Two beams (1,000 a year) squeeze a transformer's upper yoke, 190 thick, between 2 mm liners, press down three coils 420 apart and hang the core, in oil at 100 °C. Measured from the middle limb, the yoke's mid-height and the beam's inner face, each meets M16 cross studs at ±530, ±25 high, and, 30 out, M16 tie rods of up to 16 kN at ±210, nutted at -50, M12 screws that push up from below with 3.9 kN at 73 either side of each limb, and M16 hangers of 4.35 kN at ±530, seated 100 up, where the stack's thickness varies by 4. M8 screws hold lead supports and an earth strip at that height, 30 out, at ±260, ±376 and ±464, and on the outer face lead posts at ±74 and ±346, 70 up, on one beam, and bar supports at ±320, 32 down, on the other.

The beam needs a flat back for the yoke and ledges above and below for everything that pulls on it. A channel of 160 x 50 x 10 in S355 has all of these. No standard channel has that size, so it is welded from flats, through their full thickness and with no fillet over 4 inside, as the M16 washers come to 5 from the web. It is 1150 long, which leaves 45 beyond the studs and hangers.

The screws and the hanger beyond a tie rod bend it with 3.9 x (0.137 + 0.283) + 4.35 x 0.32 = 3.0 kN·m. At the rod's holes 73,700 mm³ are left, so that is 41 MPa. The lower flange is worked harder, as the rods pull on it 20 from the web. I estimate 168 MPa from the coils alone, at 11.7 kN a rod. The lift makes that 16 kN and 230 MPa, just under the 235 at which S235 yields, which is too little margin to lift on. The web is no thicker and takes the same bending at their corner, where the rod's pull adds 19, so it comes to some 250 MPa, which is past yield, and a thicker flange alone would not help it. So the whole beam is of S355, which yields at 355 and leaves a factor of 1.4 at the same size; the lift is to be tested.

The pressure screws run in M12 threads cut straight into the 10 mm flange, and the small supports in M8 threads. Studs and rods pass through holes of 18. The hangers have holes of 20, as each beam moves by 2 when the stack is 4 out. Both beams get every hole, so one drilling jig serves and neither can be fitted on the wrong side.

CAD program (CadQuery, mm):

```python
"""Upper clamp, of S355, as S235 would yield at the tie rods in a lift. Both sides take the same clamp, so each has the M8 holes of the other too."""

from math import cos, radians, sin
import cadquery as cq

SKID_H = 60
SKID_Z = 25
FLOOR_T = 5
FLOOR_Z = SKID_Z + SKID_H
TRAY_Z = FLOOR_Z + FLOOR_T
PACKETS = [(190, 60), (175, 96), (155, 126), (130, 150), (100, 172), (60, 190)]  # sheet width, stack up to that step
CORE_W, CORE_T = PACKETS[0][0], PACKETS[-1][1]
LIMB_PITCH, WINDOW_H = 420, 860
LIMBS = (-LIMB_PITCH, 0, LIMB_PITCH)  # phases C, B, A
FOOT_T = 5
PAD_T = 5
MOUNT_GAP = 35
FOOT_TOP = TRAY_Z + MOUNT_GAP + FOOT_T
CLAMP_L, CLAMP_H, CLAMP_W, CLAMP_T, LINER_T = 1150, 160, 50, 10, 2
CLAMP_Y = CORE_T / 2 + LINER_T
HOLE_LINE = 127  # from the core's middle to the holes in the clamps' flanges
TIE_M, CLEAT_M = 16, 8
TIE_X = 210
HANGER_X = 530
CROSS_X = 530
CROSS_PITCH = 50
LOWER_CLAMP_Z = FOOT_TOP + CLAMP_H / 2
LOWER_YOKE_Z = FOOT_TOP + PAD_T + CORE_W / 2
LIMB_L = WINDOW_H + CORE_W
CORE_Z = LOWER_YOKE_Z + LIMB_L / 2
UPPER_YOKE_Z, UPPER_CLAMP_Z = 2 * CORE_Z - LOWER_YOKE_Z, 2 * CORE_Z - LOWER_CLAMP_Z
BLOCK_ANGLE = 60
BLOCK_ANGLES = (180 - BLOCK_ANGLE, 180 + BLOCK_ANGLE, BLOCK_ANGLE, -BLOCK_ANGLE)
PRESS_M = 12
PRESS_R = HOLE_LINE / sin(radians(BLOCK_ANGLE))
PHASE_BAR_Z = 1330
SUPPORT_X = 320
SUPPORT_BOLT_Z = 82  # above and below the line between the neutral and phase bars
LEAD_PITCH = 22
CLEAT_Z = 1350
LINE_END_X = 93  # the two line ends stand apart from the taps
LEAD_XS = [-LINE_END_X, *[(k - 2.5) * LEAD_PITCH for k in range(6)], LINE_END_X]  # on each coil: end, six taps, start
POST_X = sum(LEAD_XS[-2:]) / 2
POST_XS = (POST_X - LIMB_PITCH, -POST_X, POST_X, LIMB_PITCH - POST_X)
BRIDGE_X = 260
RAIL_X = LIMB_PITCH
RAIL_SCREWS = 4 * LEAD_PITCH
HANGER_M = 16
CLEAR = {8: 9, 10: 11, 12: 14, 16: 18}
WIDE = {8: 10, 10: 12, 16: 20}  # clearance holes that take up the scatter of long chains
SIDES = (-1, 1)


def polar(radius, angle):
    return radius * cos(radians(angle)), radius * sin(radians(angle))


def channel_section(height, width, wall, plane):
    """The web's back lies on the plane's second axis, and the flanges point along its first."""
    h = height / 2
    return (
        cq.Workplane(plane)
        .polyline([
            (0, -h), (width, -h), (width, wall - h), (wall, wall - h),
            (wall, h - wall), (width, h - wall), (width, h), (0, h),
        ])
        .close()
    )


def under_blocks(*radii):
    """Where the coils' blocks cross a clamp's flange, at those radii."""
    return [(limb + x, y - CLAMP_Y) for limb in LIMBS for x, y in (polar(r, angle) for r in radii for angle in BLOCK_ANGLES[::2])]


def clamp_channel(yoke_z):
    """The web's back lies on y = 0; the yoke's middle is at yoke_z."""
    return (
        channel_section(CLAMP_H, CLAMP_W, CLAMP_T, "YZ")
        .extrude(CLAMP_L / 2, both=True)
        .copyWorkplane(cq.Workplane("XZ"))
        .center(0, yoke_z)
        .rarray(2 * CROSS_X, CROSS_PITCH, 2, 2)
        .hole(CLEAR[TIE_M])
        .copyWorkplane(cq.Workplane("XY", origin=(0, 0, CLAMP_H / 2)))
        .pushPoints([(s * TIE_X, HOLE_LINE - CLAMP_Y) for s in SIDES])
        .hole(CLEAR[TIE_M])
    )


y, z = HOLE_LINE - CLAMP_Y, CLAMP_H / 2
result = (
    clamp_channel(UPPER_YOKE_Z - UPPER_CLAMP_Z)
    .copyWorkplane(cq.Workplane("XY", origin=(0, 0, CLAMP_T - z)))
    .pushPoints(under_blocks(PRESS_R))
    .hole(PRESS_M, CLAMP_T)  # pressure screws
    .copyWorkplane(cq.Workplane("XY", origin=(0, 0, z)))
    .pushPoints([(s * HANGER_X, y) for s in SIDES])
    .hole(WIDE[HANGER_M], CLAMP_T)
    .pushPoints([(s * x, y) for s in SIDES for x in (BRIDGE_X, RAIL_X - RAIL_SCREWS / 2, RAIL_X + RAIL_SCREWS / 2)])
    .hole(CLEAT_M, CLAMP_T)  # lead bridges, lead rails and the core's earth strip
    .copyWorkplane(cq.Workplane("XZ"))
    .pushPoints([(x, CLEAT_Z - UPPER_CLAMP_Z) for x in POST_XS])
    .hole(CLEAT_M)  # lead cleats
    .pushPoints([(s * SUPPORT_X, PHASE_BAR_Z - SUPPORT_BOLT_Z - UPPER_CLAMP_Z) for s in SIDES])
    .hole(CLEAT_M)  # bar supports
)
```
